- Job: the lowest plate of a 245 g quadcopter. It carries the battery and ties four arm roots together.
- Datum: craft centre, with the arms at 0, 90, 180 and 270 degrees.
- Arm roots: two M3 screws per arm, 42.5 mm out and 5.5 mm either side of the arm's line. Heads 5.7 mm across bear from below, hexagon spacers 5.5 mm across flats from above.
- Battery: 78 x 34 x 11 mm, 54 g, flat on top, its long axis through the centre at 135 degrees.
- Battery strap: 16 x 1.2 mm, passing round battery and plate at the centre, drawn to 25 N. It must be threaded by hand.
- Extra load: up to 40 g hung underneath.
- Use: indoors and on dry days, with hard landings.
- Quantity: 20 a year.

The plate has to join eight screws and take the strap's pull at little weight. It is routed from 1.5 mm phenolic laminate: a flat outline needs no tooling for 20 a year.

The strap lifts each side with 25 N while the battery presses down between. That gives 25 x 8.5 = 212 N mm at the middle. Over the 64 mm width there, the stress is about 9 MPa, which is low for this laminate.

The outline is a four-pointed star, 94 mm over its tips. Each tip is 20 mm wide and leaves 2.9 mm of material outside its 3.2 mm holes. The sides between are hollowed to R46 to save weight.

Two slots of 21 x 4 mm take the strap with room to thread it. Their inner edges lie 17 mm from the centre, in line with the battery's sides, so the strap pulls straight down. At least 11 mm of plate remains outside each slot.

The model, in FreeCAD:

```python
"""Bottom plate."""

import math
import FreeCAD as App
import Part
from FreeCAD import Vector

ARMS = {"rear right": 0, "front right": 90, "front left": 180, "rear left": 270}
NOSE = 135
PLATE = 1.5
M3_CLEAR = 3.2
ROOT_R, ROOT_PITCH = 42.5, 11
STAR_R = 47
BOTTOM_TIP_W, BOTTOM_SIDE_R = 20, 46
STAR_CORNER_R = 0.5
STRAP_SLOT_L, STRAP_SLOT_W = 21, 4
PACK_W = 34
Z = Vector(0, 0, 1)


def turned(point, angle):
    """A point, or a hole, carried round the craft's middle."""
    return App.Rotation(Z, angle).multVec(Vector(*point))


def on_each_arm(*points):
    return [turned(p, angle) for angle in ARMS.values() for p in points]


ROOT_PAIR = [(ROOT_R, -ROOT_PITCH / 2, 0), (ROOT_R, ROOT_PITCH / 2, 0)]
ROOTS = on_each_arm(*ROOT_PAIR)


def star(tip_w, side_r):
    """Four square tips with hollow sides between them."""
    half_chord = (STAR_R - tip_w / 2) / math.sqrt(2)
    sagitta = side_r - math.sqrt(side_r**2 - half_chord**2)
    m = (STAR_R + tip_w / 2) / 2 - sagitta / math.sqrt(2)
    edges = []
    for angle in ARMS.values():
        a, b, mid, c = (
            turned(p, angle)
            for p in ((STAR_R, -tip_w / 2, 0), (STAR_R, tip_w / 2, 0), (m, m, 0), (tip_w / 2, STAR_R, 0))
        )
        edges.append(Part.LineSegment(a, b).toShape())
        edges.append(Part.Arc(b, mid, c).toShape())
    body = Part.Face(Part.Wire(edges)).extrude(Vector(0, 0, PLATE))
    corners = [e for e in body.Edges if e.BoundBox.ZLength > PLATE / 2]
    return body.makeFillet(STAR_CORNER_R, corners)


def strap_slot(angle):
    """A round-ended slot beside the pack, its length across the given direction."""
    x = (PACK_W + STRAP_SLOT_W) / 2
    r = STRAP_SLOT_W / 2
    y = STRAP_SLOT_L / 2 - r
    a, b, c, d = Vector(x - r, -y, 0), Vector(x + r, -y, 0), Vector(x + r, y, 0), Vector(x - r, y, 0)
    outline = Part.Wire([
        Part.Arc(a, Vector(x, -y - r, 0), b).toShape(),
        Part.LineSegment(b, c).toShape(),
        Part.Arc(c, Vector(x, y + r, 0), d).toShape(),
        Part.LineSegment(d, a).toShape(),
    ])
    slot = Part.Face(outline).extrude(Vector(0, 0, PLATE))
    return slot.rotated(Vector(0, 0, 0), Z, angle)


plate = star(BOTTOM_TIP_W, BOTTOM_SIDE_R)
holes = [Part.makeCylinder(M3_CLEAR / 2, PLATE, p) for p in ROOTS]
slots = [strap_slot(NOSE + 90), strap_slot(NOSE + 270)]
for tool in holes + slots:
    plate = plate.cut(tool)

result = plate
Part.show(result)
```
